Between a robot wrist and a gripper's housing, this adapter carries up to 5 N·m of bending and is washed with 80 °C jets. The robot side is ISO 9409-1-50-4-M6, with a 31.5 mm centring ring standing 5 out, a 6 mm pin standing 4 out at 45° to the bolts, and four M6x12 flange bolts, 13.6 across the flange, tightened to 8 N·m from the housing side, where the housing bars a straight driver. The housing offers a flat land of radius 15, the datum, with a D-shaped pilot 10 across, flat at 3.5 and 4 high, four M4 inserts at radius 10 (45° and every 90°), and a gasket seat out to radius 19, 1.5 below the land; the robot face may lie up to 40 above the datum, and 150 adapters are made a year.

Bolt access decides the shape. The bolts go up from under a 5 mm flange, so I cut four scoops, 14.5 across, into the flare; they clear the bolt's flange and let a ring spanner in from the side. The neck is 38 across with a 30 mm well, and the scoops leave 2.75 mm of wall, or 2 mm at the bottom corner of the centring recess. Even if the whole ring were 2 mm thin, its section modulus of 1,670 mm³ would keep 5 N·m to 3.0 MPa.

Sintered PA12 suits the flare and scoops. The robot face, scoop roofs, well floor and underside are then milled, so that the steel sleeves end flush. Those sleeves take the bolts' and screws' preload, which would make the plastic creep.

Four M4 screws sit inside the well, through an 8 mm floor, out of the wash. A groove in the robot face, 2 wide and 1.15 deep, takes a 1.5 mm O-ring inside the bolts and the pin, and so seals the well. The overall height is 25.

The centring recess is 5.5 deep and the pin's hole 4.5, each 0.5 more than the ring and the pin stand out. At just 5 and 4 there would be no room left at the bottom, and a small error in depth would hold the flange and its sleeves off the robot. The wall at the recess's corner is still 2 mm. Under the outer edge of the pin's hole the flare leaves 1 mm, which is enough there, as the pin bears on the hole's side and not on its bottom.

The part in CadQuery (millimetres):

```python
"""Neck. Adapter to the robot, ISO 9409-1-50-4-M6; the M6 bolts go in from below. Z = 0 is its underside."""

import math
import cadquery as cq

PLAY = 0.3  # a side, on sintered fits
LEAD = 0.6  # lead-in chamfers
NECK_SLEEVE_SEAT, NECK_SLEEVE_LENGTH = 5.6, 8
NECK_R = 19
KEY_D, KEY_H, KEY_FLAT = 10, 4, 3.5  # pilot with a flat, under the neck
NECK_H = 25
FLANGE_R, FLANGE_T = 31.5, 5
FLANGE_PCD, FLANGE_HOLE_AT = 50, (0, 90, 180, 270)
SCOOP_D, SCOOP_H, SCOOP_TAPER, SCOOP_END_D = 14.5, 7, 5, 11  # room for a bolt's flange and a ring spanner, which comes from the side
FLANGE_SLEEVE_SEAT = 9.5  # takes the bolt's 8 N m straight to the robot; the bolt's flange overlaps it
CENTRING_D, CENTRING_DEPTH = 31.5, 5.5  # H7; the ring stands 5 out, and must not bottom before the face seats
PIN_D, PIN_DEPTH, PIN_AT = 6, 4.5, 45  # H7, blind, so that the pin can't drop out; it stands 4 out, and must not bottom either
FACE_GROOVE_D, FACE_GROOVE_W, FACE_GROOVE_DEPTH = 34.3, 2, 1.15  # inner diameter
NECK_BORE_D, NECK_FLOOR = 30, NECK_SLEEVE_LENGTH
NECK_SCREW_R, NECK_SCREW_AT = 10, (45, 135, 225, 315)


def polar(r, azimuth):
    """A place on a circle about the tool axis."""
    a = math.radians(azimuth)
    return (r * math.cos(a), r * math.sin(a))


def circle_of(r, azimuths):
    return [polar(r, a) for a in azimuths]


def bore(body, d, depth, lead=LEAD):
    """Flat-bottomed holes at the body's current points, with a chamfer at their mouths."""
    return body.cskHole(d, d + 2 * lead, 90, depth)


def key_face(grow=0):
    r, flat = KEY_D / 2 + grow, KEY_FLAT + grow
    y = math.sqrt(r**2 - flat**2)
    return cq.Workplane("XY").moveTo(flat, -y).threePointArc((-r, 0), (flat, y)).close()


def scoop():
    """Room under the flange for one bolt, downward from z = 0; it runs out in the waist."""
    end = -SCOOP_H - SCOOP_TAPER
    return (
        cq.Workplane("XZ")
        .polyline([(0, 0), (0, end), (SCOOP_END_D / 2, end), (SCOOP_D / 2, -SCOOP_H), (SCOOP_D / 2, 0)])
        .close()
        .revolve(360, (0, 0, 0), (0, 1, 0))
    )


under = NECK_H - FLANGE_T
flare = FLANGE_R - NECK_R
flare_mid = (FLANGE_R - flare * math.sqrt(0.5), under - flare + flare * math.sqrt(0.5))
profile = (
    cq.Sketch()
    .segment((FLANGE_R, under), (FLANGE_R, NECK_H))
    .segment((0, NECK_H))
    .segment((0, 0))
    .segment((NECK_R, 0))
    .segment((NECK_R, under - flare))
    .arc(flare_mid, (FLANGE_R, under))
    .assemble()
    .vertices(">X")
    .fillet(LEAD)
    .reset()
)
neck = cq.Workplane("XZ").placeSketch(profile).revolve(360, (0, 0, 0), (0, 1, 0))

top = cq.Workplane("XY", origin=(0, 0, NECK_H))
underside = cq.Workplane("YX")

groove = (
    cq.Workplane("XY", origin=(0, 0, NECK_H))
    .circle(FACE_GROOVE_D / 2 + FACE_GROOVE_W)
    .circle(FACE_GROOVE_D / 2)
    .extrude(-FACE_GROOVE_DEPTH)
)
neck = neck.cut(groove)
neck = neck.copyWorkplane(top).pushPoints([(0, 0)]).hole(NECK_BORE_D, NECK_H - NECK_FLOOR)
neck = bore(neck.copyWorkplane(top).pushPoints([(0, 0)]), CENTRING_D, CENTRING_DEPTH, LEAD / 2)

for x, y in circle_of(FLANGE_PCD / 2, FLANGE_HOLE_AT):
    neck = neck.cut(scoop().translate((x, y, under)))
neck = bore(
    neck.copyWorkplane(top).pushPoints(circle_of(FLANGE_PCD / 2, FLANGE_HOLE_AT)),
    FLANGE_SLEEVE_SEAT, FLANGE_T, LEAD / 2,
)
neck = bore(neck.copyWorkplane(top).pushPoints([polar(FLANGE_PCD / 2, PIN_AT)]), PIN_D, PIN_DEPTH, LEAD / 2)

neck = neck.cut(key_face(PLAY).extrude(KEY_H + 1))
neck = (
    neck.faces("<Z")
    .edges(cq.selectors.BoxSelector((-KEY_D, -KEY_D, -1), (KEY_D, KEY_D, 1), boundingbox=True))
    .chamfer(LEAD / 2)
)
neck = bore(
    neck.copyWorkplane(underside).pushPoints(circle_of(NECK_SCREW_R, NECK_SCREW_AT)),
    NECK_SLEEVE_SEAT, NECK_FLOOR, LEAD / 2,
)

result = neck
```
